A glass code disc, 42 mm across and 1 mm thick with a 21.5 mm bore, has to be mounted on an encoder's stainless shaft. The shaft offers a 17.98 mm seat, 6 mm long, behind a 19.5 mm collar; the disc's front face belongs 1.5 ±0.02 mm behind that collar, and the disc is shifted slightly to centre its tracks before it is bonded. Nearby, a fixed 27 mm opening surrounds the first 0.5 mm and a circuit board with a 23 mm hole surrounds the seat from 3.8 to 5.4 mm. The joint must last from -25 to +85 °C in 20,000 encoders a year.

Glass bonded to a metal that grows much more would strain its adhesive at every change of temperature. Ferritic stainless 430 expands nearly like the glass, about 10 against 9 millionths per degree, where an austenitic steel has about 17.

The hub is a turned sleeve with a flange. The flange, 26 mm across and 1.5 mm thick, sets the disc's height and gives it a bonding face 2.25 mm wide. The sleeve above is 21 mm across, so the disc can move 0.25 mm any way for centring, and the board's hole stays 1 mm clear. The 18 mm bore leaves 0.02 mm for adhesive.

Bore and disc seat are cut in one chucking, which keeps them square to each other.

The part in CadQuery (millimetres):

```python
"""Disc hub."""

import cadquery as cq

EDGE = 0.3
HUB_SEAT_D = 18
HUB_L = 6
HUB_D = 21
HUB_FLANGE_D = 26
HUB_FLANGE_T = 1.5


def section(*points):
    """Half section through the axis, from (diameter, z) corners."""
    return cq.Workplane("XZ").polyline([(d / 2, z) for d, z in points]).close()


def hub_outside():
    return [(HUB_D - 2 * EDGE, HUB_L), (HUB_D, HUB_L - EDGE), (HUB_D, HUB_FLANGE_T), (HUB_FLANGE_D, HUB_FLANGE_T), (HUB_FLANGE_D, 0)]


hub = section(
    *hub_outside(), (HUB_SEAT_D + 2 * EDGE, 0), (HUB_SEAT_D, EDGE), (HUB_SEAT_D, HUB_L)
).revolve(360, (0, 0, 0), (0, 1, 0))

result = hub
```
